The turning output member of a planetary reducer carries three planets and ends in the customer's shaft: Ø32 j6, 51 mm long, with an M12 end thread. From that tip, a seal lip runs on Ø40 at 58 mm, and tapered bearings of bore 70 and 40 sit at 65 to 85 and 130 to 149 mm. The planets, Ø38 and 30 mm wide over their washers, centre on 108.2 mm, 30 mm off the axis and 120 degrees apart, inside a ring gear of Ø94.4, and turn on loose needles; their hardened pins are Ø15.95 with a Ø17 head at the rear, 43.2 mm long, and must come out again. A sun gear of Ø26 on a Ø30 shaft enters from the rear as far as 93 mm. Torque is 333 N·m, with 6,700 N across the middle of the shaft end. Yearly need: 2,000.

Shaft and planet cage are one forging in 42CrMo4, so no joint has to pass 333 N·m. At the root of the Ø32 end, torsion is 52 MPa and bending 6,700 × 25.5/3,217 = 53 MPa.

The Ø84 cage has three milled windows, 45 mm wide and 30.3 mm long, which leaves the planets 0.3 mm of end play. Wedge-shaped webs between them join an 8 mm front wall to a 6.7 mm rear wall. The cage's two end faces are the bearings' shoulders.

Pin bores are ground 0.015 mm under the pins, and stepped: the larger rear bore lets a pin's running surface pass untouched. A Ø6.5 hole ahead of each takes a punch to drive the pin out.

The rear journal lies inside the circle of pins, so pressing them does not distort it. A Ø32 bore admits the sun. The seal track is hardened, and the journals are ground.

The model, in CadQuery:

```python
"""Carrier. Output shaft and planet cage in one; z = 0 is the shaft's tip."""

from math import radians, tan
import cadquery as cq

SHAFT_L = 51
PILOT_FACE = 53
MOUNT_FACE = 65
SHAFT_D, TIP_R = 32, 2  # shaft end 32 j6
SHAFT_STEP_D = 39.5  # the shoulder that a pinion or coupling stops on
TRACK_D, TRACK_START, TRACK_R = 40, 55, 2  # under the output seal, whose lip rides up the cone before it
END_THREAD, END_THREAD_L, END_DRILL_L, END_SINK = 12, 28, 34, 14  # M12 end thread with a 60 degree centre
EDGE, LEAD, ENTRY = 0.3, 0.5, 1  # broken edge, lead-in, long lead-in
ROOT_R = 0.4
CONE_TIGHT = 0.025
SEAT_R = 0.6
TAP_DRILL = {4: 3.3, 5: 4.2, 6: 5, 8: 6.8, 12: 10.2}
DRILL_POINT = 140
MODULE = 1
SUN_TEETH, PLANET_TEETH, PLANETS = 24, 36, 3
ORBIT = MODULE * (SUN_TEETH + PLANET_TEETH) / 2
PLANET_ANGLES = [90 + 360 / PLANETS * k for k in range(PLANETS)]
PLANET_W = 29
PLANET_PLAY = 0.3
FRONT_BEARING = (70, 100, 20)
REAR_BEARING = (40, 68, 19)
PIN_D = 15.95  # it leaves 0.2 round the ring of needles, which so lock like an arch and stay in the planet without the pin
THRUST_WASHER = (16, 29, 1)  # AS 1629
RECESS_L = 0.5
JOURNAL_START = MOUNT_FACE
CAGE_START = JOURNAL_START + FRONT_BEARING[2]
CAGE_D, FRONT_WALL = 84, 8  # the cage's two faces are the cones' shoulders
WAIST_D = CAGE_D - 2 * ENTRY  # its slopes lead the planets into the windows
WINDOW_W, WINDOW_R, WINDOW_FLOOR = 45, 5.5, 8  # the round corners guide a planet to within 1 of its pin
WINDOW_START = CAGE_START + FRONT_WALL
WINDOW_L = PLANET_W + 2 * (THRUST_WASHER[2] - RECESS_L) + PLANET_PLAY
WINDOW_END = WINDOW_START + WINDOW_L
REAR_SEAT = 130  # the rear journal lies behind the pins and inside their circle, and its cone covers their ends
CARRIER_END = REAR_SEAT + REAR_BEARING[2]
SUN_WAY_D, SUN_WAY_END = 32, 75  # a mandrel in it stops each planet on its pin's axis; later it holds grease
PIN_HEAD_D, PIN_DEPTH = 17, 6.5  # only nose and head are pressed: the race passes the rear wall untouched
PIN_TIGHT = 0.015  # the pin has the needles' size, so the press comes off the ground bores
PIN_BORE, HEAD_BORE = PIN_D - PIN_TIGHT, PIN_HEAD_D - PIN_TIGHT
PIN_START = WINDOW_START - PIN_DEPTH
KNOCK_OUT_D, KNOCK_OUT_R = 6.5, 29  # for a punch, to drive a pin back out
FRONT_JOURNAL, REAR_JOURNAL = FRONT_BEARING[0] + CONE_TIGHT, REAR_BEARING[0] + CONE_TIGHT
BREAK, LEAD_IN, LONG_LEAD_IN = ("C", EDGE), ("C", LEAD), ("C", ENTRY)
ROOT = ("R", ROOT_R)
SEAT_ROOT = ("R", SEAT_R)


def drill_point(d):
    return d / 2 / tan(radians(DRILL_POINT / 2))


WAIST = [(CAGE_D, WINDOW_START - ENTRY), (WAIST_D, WINDOW_START), (WAIST_D, WINDOW_END), (CAGE_D, WINDOW_END + ENTRY)]
CARRIER_OUTSIDE = [
    (SHAFT_D, 0, ("R", TIP_R)), (SHAFT_D, SHAFT_L, ROOT), (SHAFT_STEP_D, SHAFT_L, BREAK), (SHAFT_STEP_D, PILOT_FACE + LEAD),
    (TRACK_D, TRACK_START), (TRACK_D, JOURNAL_START, ("R", TRACK_R)), (FRONT_JOURNAL, JOURNAL_START, LONG_LEAD_IN), (FRONT_JOURNAL, CAGE_START, SEAT_ROOT),
    (CAGE_D, CAGE_START, LEAD_IN), *WAIST, (CAGE_D, REAR_SEAT, LEAD_IN), (REAR_JOURNAL, REAR_SEAT, SEAT_ROOT), (REAR_JOURNAL, CARRIER_END, LONG_LEAD_IN)]
CARRIER_INSIDE = [(0, SUN_WAY_END), (SUN_WAY_D, SUN_WAY_END, ROOT), (SUN_WAY_D, CARRIER_END, LEAD_IN)]
PIN_SEAT = [(PIN_BORE, PIN_START), (PIN_BORE, WINDOW_START, BREAK), (HEAD_BORE, WINDOW_START), (HEAD_BORE, REAR_SEAT - EDGE), (HEAD_BORE + 2 * EDGE, REAR_SEAT)]


def half_section(outside, inside=None):
    """The sketch to revolve about Z."""
    rows = outside + ([(0, outside[0][1]), (0, outside[-1][1])] if inside is None else inside)[::-1]
    if inside and inside[0][0] == 0:
        rows.append((0, outside[0][1]))
    points = [(d / 2, z) for d, z, *_ in rows]
    section = cq.Sketch().polygon([*points, points[0]])
    for d, z, (kind, size) in (row for row in rows if len(row) == 3):
        corner = section.reset().vertices(cq.selectors.NearestToPointSelector((d / 2, z, 0)))
        section = corner.chamfer(size) if kind == "C" else corner.fillet(size)
    return cq.Workplane("XZ").placeSketch(section.reset())


def blind_hole(d, depth, drill_d=None, drill_l=None):
    """Down from z = 0: a chamfered mouth, d to that depth, then the pilot drill with its point."""
    pilot = [(drill_d / 2, -depth), (drill_d / 2, -drill_l)] if drill_d else []
    points = [(0, 0), (d / 2 + EDGE, 0), (d / 2, -EDGE), (d / 2, -depth), *pilot]
    tip = (0, points[-1][1] - drill_point(drill_d or d))
    return cq.Workplane("XZ").polyline([*points, tip]).close().revolve(360, (0, 0, 0), (0, 1, 0))


def tapped_hole(d, depth, drill_l):
    return blind_hole(d, depth, TAP_DRILL[d], drill_l)


end_hole = tapped_hole(END_THREAD, END_THREAD_L, END_DRILL_L).rotate((0, 0, 0), (1, 0, 0), 180)
end_sink = cq.Workplane(obj=cq.Solid.makeCone(END_SINK / 2, 0, END_SINK / 2 / tan(radians(30))))
window = (
    cq.Workplane("YZ", origin=(WINDOW_FLOOR, 0, WINDOW_START + WINDOW_L / 2))
    .rect(WINDOW_W, WINDOW_L)
    .extrude(CAGE_D / 2)
    .edges("|X")
    .fillet(WINDOW_R)
)
pin_seat = half_section(PIN_SEAT).revolve(360, (0, 0, 0), (0, 1, 0)).translate((ORBIT, 0, 0))
knock_out = (
    cq.Workplane("XY", origin=(KNOCK_OUT_R, 0, JOURNAL_START))
    .circle(KNOCK_OUT_D / 2)
    .extrude(PIN_START - JOURNAL_START)
)

carrier = (
    half_section(CARRIER_OUTSIDE, CARRIER_INSIDE)
    .revolve(360, (0, 0, 0), (0, 1, 0))
    .cut(end_hole)
    .cut(end_sink)
)
for tool in (window, pin_seat, knock_out):
    for angle in PLANET_ANGLES:
        carrier = carrier.cut(tool.rotate((0, 0, 0), (0, 0, 1), angle))

result = carrier
```
